This case holds the gears that drive a robot vacuum cleaner's main brush roller at 1,200 rpm, beside a tunnel full of hair and dust; 100,000 a year. From the motor's axis and the gear room's floor (mm): a motor with a 10 mm boss and two M2.5 holes 16 apart, whose 4 mm screws may enter it by 2, sits below the floor; 2 mm gear pins stand at 12 and 24.6, the roller's axis is at 42.8, where the last gear's 12 mm hub runs through the floor in a sealed bearing 18 across and 4 wide, the gears are up to 21.2 across, and a cover closes at 9. The tunnel's wall has a slot 16 mm wide, open downward, whose round top end is centred on the roller's axis, a felt ring on the roller wants a face 4.3 below the floor, and screw posts end 6 above it at (43.5, 19.8) and (23, 17); a jam puts 15 N on the last gear.

Dirt at the roller's end is the main threat, followed by keeping four axes in line. Glass-filled nylon, PA6-GF30, holds the distances, and the case is moulded with 1.8 mm walls.

- **Seal:** a spigot 15.8 mm across fills the round end of the slot in the tunnel's wall, and the case's floor covers the rest of the slot. The spigot's flat end is the face on which the felt rubs, so hair meets felt before it meets the bearing.
- **Bearing:** the seat is 17.91 mm for an 18 mm ring, a press fit that stays tight over the moulding's scatter. A 20.6 mm boss backs it.
- **Motor:** the floor is 2 mm thick, so 4 mm screws enter the can by the permitted 2 mm.
- **Gears:** the pins' seats are sunk 1.2 mm into the floor. A 0.1 mm pad round the first pin and a 4.2 mm post round the second set the heights of their gears.
- **Mounting:** both ears lie on the same side, where the housing's posts are, and rest on them at 6 mm.

The model, in build123d:

```python
"""Head case."""

from build123d import *

SIDES = (1, -1)  # left, right
THIN = 2
SLIGHT = 0.6
LEAD_IN = 0.4
BOSS = 6.4
PILOT = 2.5
CLEAR = 3.2
SMALL_BOSS = 4.8
SMALL_PILOT = 1.85
PINION, WHEEL_GEAR = (0.5, 12, 0.3, 20), (0.5, 36, -0.3, 20)
LAST_PINION = (0.7, 12, 0.2, 25)
IDLER, ROLLER_GEAR = (0.7, 24, -0.2, 25), (0.7, 28, 0.2, 25)
WIDE_FACE = 4.5
PIN_D = 2
PIN_SUNK = 1.2
PIN_SEAT = PIN_D + 0.04  # the pins are shut in between two blind seats
HEAD_LEVEL = 0.2


def centres(a, b):
    return a[0] * (a[1] + b[1]) / 2


STAGE = centres(PINION, WHEEL_GEAR)
ROLLER_MOTOR = (27.7, 47, 10, 2.3, 2.5, 16)
CORE_HALF = 71
TUNNEL_HALF = 78
CAP_LONG = 5
FELT_GAP = 1.7
BLOCK_X = -CORE_HALF - CAP_LONG - FELT_GAP
HEAD_CASE_R = 13.3
HEAD_CASE_DEEP = 9
ROLLER_GEAR_Z = 3.8
IDLER_AT = STAGE + centres(LAST_PINION, IDLER)
HEAD_TRAIN = IDLER_AT + centres(IDLER, ROLLER_GEAR)
HEAD_PINS = [(STAGE, 0), (IDLER_AT, 0)]
HEAD_EAR_Z, HEAD_JOURNAL_TOP = HEAD_CASE_DEEP - 3, ROLLER_GEAR_Z - 0.2
HEAD_JOURNAL, DRIVE_BEARING_D, DRIVE_BEARING_WIDE = 12, 18, 4  # a sealed 6701 ball bearing carries the roller gear
DRIVE_BEARING_Z = HEAD_JOURNAL_TOP - DRIVE_BEARING_WIDE
HEAD_EARS, HEAD_COVER_SCREWS = [(43.5, 19.8), (23, 17)], [(6, 10.8), (6, -10.8), (32.5, -10.8)]


def level(z):
    return Plane.XY.offset(z)


def bosses(points, z0, z1, d=BOSS, mode=Mode.ADD):
    """Round posts that taper from z0 to z1."""
    with BuildSketch(level(z0)) as rounds:
        with Locations(*points):
            Circle(d / 2)
    extrude(rounds.sketch, z1 - z0, taper=SLIGHT, mode=mode)


def holes(points, z0, z1, d):
    """Straight holes, formed by core pins."""
    with BuildSketch(level(z0)) as rounds:
        with Locations(*points):
            Circle(d / 2)
    extrude(rounds.sketch, z1 - z0, mode=Mode.SUBTRACT)


def pilots(points, mouth, floor, d=PILOT):
    """Deep holes, which narrow towards their floor so that the core pins come out."""
    bosses(points, mouth, floor, d, Mode.SUBTRACT)


def lead_ins(points, mouth, d, opens):
    """Chamfers at the mouths of holes that open upward (1) or downward (-1)."""
    with Locations(*[Pos(x, y, mouth) * Rot(90 + 90 * opens, 0, 0) for x, y in points]):
        Cone(d / 2 + LEAD_IN, d / 2 - LEAD_IN, 2 * LEAD_IN, align=(Align.CENTER, Align.CENTER, Align.MIN), mode=Mode.SUBTRACT)


def gear_pins(points, floor_tops, deep=0):
    """Blind seats for the gears' pins, and the pads or posts round them that set the gears' heights."""
    for point, top in zip(points, floor_tops):
        bosses([point], 0, top, 4.4)
    holes(points, -PIN_SUNK, deep, PIN_SEAT)


_, _, boss, _, screw, spacing = ROLLER_MOTOR
roller, felt_face = [(HEAD_TRAIN, 0)], -BLOCK_X - TUNNEL_HALF - 2 * THIN
with BuildPart() as case:
    with BuildSketch(level(HEAD_EAR_Z)) as plan:
        SlotCenterPoint((HEAD_TRAIN / 2, 0), (HEAD_TRAIN, 0), 2 * HEAD_CASE_R)
    extrude(amount=HEAD_CASE_DEEP - HEAD_EAR_Z)
    extrude(plan.sketch, -HEAD_EAR_Z - THIN, taper=SLIGHT)
    with BuildSketch(level(HEAD_EAR_Z)):
        for x, y in HEAD_EARS:
            SlotCenterPoint((x, y - 4), (x, y), 7)
    extrude(amount=THIN)
    with BuildSketch(level(HEAD_CASE_DEEP)):
        SlotCenterPoint((HEAD_TRAIN / 2, 0), (HEAD_TRAIN, 0), 2 * (HEAD_CASE_R - 1.8))
        with Locations(*HEAD_COVER_SCREWS):
            Circle(SMALL_BOSS / 2 - 0.3, mode=Mode.SUBTRACT)
    extrude(amount=-HEAD_CASE_DEEP, taper=SLIGHT, mode=Mode.SUBTRACT)
    bosses(roller, -THIN, felt_face, 15.8)  # the felt rubs on this spigot's face
    bosses(roller, 0, HEAD_JOURNAL_TOP, DRIVE_BEARING_D + 2.6)
    holes(roller, DRIVE_BEARING_Z, HEAD_JOURNAL_TOP, DRIVE_BEARING_D - 0.09)  # seat of a 6701 bearing, tight over the mould's scatter
    holes(roller, DRIVE_BEARING_Z - 0.3, DRIVE_BEARING_Z, DRIVE_BEARING_D - 2)
    pilots(roller, DRIVE_BEARING_Z, felt_face, HEAD_JOURNAL + 0.6)
    lead_ins(roller, HEAD_JOURNAL_TOP, DRIVE_BEARING_D, 1)
    gear_pins(HEAD_PINS, [HEAD_LEVEL - 0.1, HEAD_CASE_DEEP - WIDE_FACE - 0.3], HEAD_CASE_DEEP)
    holes([(0, 0)], -THIN, 0, boss + 0.05)
    holes([(0, s * spacing / 2) for s in SIDES], -THIN, 0, screw + 0.2)
    pilots(HEAD_COVER_SCREWS, HEAD_CASE_DEEP, 1, SMALL_PILOT)
    holes(HEAD_EARS, 0, HEAD_CASE_DEEP, CLEAR)

result = case.part
```
